- Lower end of a suspension strut: it takes the coil spring's push to a pin in the swing arm.
- Datum: the pin's axis; distances run up the strut.
- Pin 12 mm, in a polymer bush 12 × 14 × 20 pressed into this part. The arm's cheeks stand 44 mm apart.
- Spring: lower end at 12.5 mm. Three kinds must fit, 36 to 40 outside and 26 to 28 inside.
- A shoulder screw on the strut's axis holds the strut together. Its 8 mm shoulder ends at 19.5 mm, followed by 11 mm of M6.
- A rubber bump ring, 22 across, presses down at 19.5 mm at the end of travel.
- Push: 2,600 N at full bump. At full droop the screw pulls with 650 N.
- Mud, no lubrication.
- 600 a year.

Everything except the pin is round about one axis, so it is turned from 6061-T6 bar in one piece, and only the bush's hole is cut across it, reamed to 14 mm in a jig.

A flange 41 mm across and 3.5 thick carries the spring. It covers the largest coil and still leaves 1.5 mm to each cheek. The front spring bears 5.5 mm outside the 22 mm neck: 2,600 × 5.5 on 141 mm³ is 101 MPa, well under the alloy's yield.

Above the flange a 25 mm nose centres all three springs from inside. It ends at 19.5 mm, so its face stops the screw's shoulder and also backs the bump ring. The M6 thread is 12.5 mm deep, and its drill runs on into the bush's hole.

The neck goes 11 mm past the pin. The bush sees 2,600 N on 12 × 20 mm, 11 MPa. Black anodising protects it from corrosion.

CAD program (build123d, mm):

```python
"""Spring eye. Origin on the axis of the strut's upper pin, z down the strut: the brief's pin lies at z = 100."""

from build123d import *

STRUT_L = 100
LOWER_BUSH = (12, 14, 20)
EYE_D = 22
SPRING_L, SPRING_SEAT, SEAT_D, SEAT_T = 74, 13.5, 41, 3.5
GUIDE_D = 25
ROD_Z = 40.5
ROD_L = 40
UP = (Align.CENTER, Align.CENTER, Align.MIN)


def near(builder, *points):
    return [builder.vertices().sort_by_distance(Vector(*p))[0] for p in points]


def outline(corners):
    """A closed outline through corners (x, y) or (x, y, radius)."""
    turn = sum(a[0] * b[1] - a[1] * b[0] for a, b in zip(corners, corners[1:] + corners[:1]))
    with BuildSketch() as s:
        Polygon(*[c[:2] for c in corners[::1 if turn > 0 else -1]], align=None)
        for radius in sorted({c[2] for c in corners if len(c) > 2}):
            fillet(near(s, *[c[:2] for c in corners if c[2:] == (radius,)]), radius)
    return s.sketch


def turned(corners):
    """The half section of a turned piece through corners (diameter, z) or (diameter, z, chamfer)."""
    points = []
    for k, (d, z, *cut) in enumerate(corners):
        here = Vector(d / 2, z)
        beside = [Vector(c[0] / 2, c[1]) for c in (corners[k - 1], corners[(k + 1) % len(corners)])]
        points += [here + (p - here).normalized() * cut[0] for p in beside] if cut else [here]
    return Plane.XZ * outline([(p.X, p.Y) for p in points])


ROD_END = ROD_Z + ROD_L
EYE_THREAD = STRUT_L - LOWER_BUSH[1] / 2 - ROD_END

seat = SPRING_SEAT + SPRING_L
with BuildPart() as eye:
    revolve(turned([(0, ROD_END), (GUIDE_D, ROD_END, 1), (GUIDE_D, seat), (SEAT_D, seat, 0.5), (SEAT_D, seat + SEAT_T, 0.5), (EYE_D, seat + SEAT_T),
                    (EYE_D, STRUT_L + EYE_D / 2, 1), (0, STRUT_L + EYE_D / 2)]))
    with Locations((0, 0, ROD_END)):
        Cylinder(3, EYE_THREAD, align=UP, mode=Mode.SUBTRACT)  # M6
        Cylinder(2.5, STRUT_L - ROD_END, align=UP, mode=Mode.SUBTRACT)
    with Locations((0, 0, STRUT_L)):
        Cylinder(LOWER_BUSH[1] / 2, SEAT_D, rotation=(0, 90, 0), mode=Mode.SUBTRACT)

result = eye.part
```
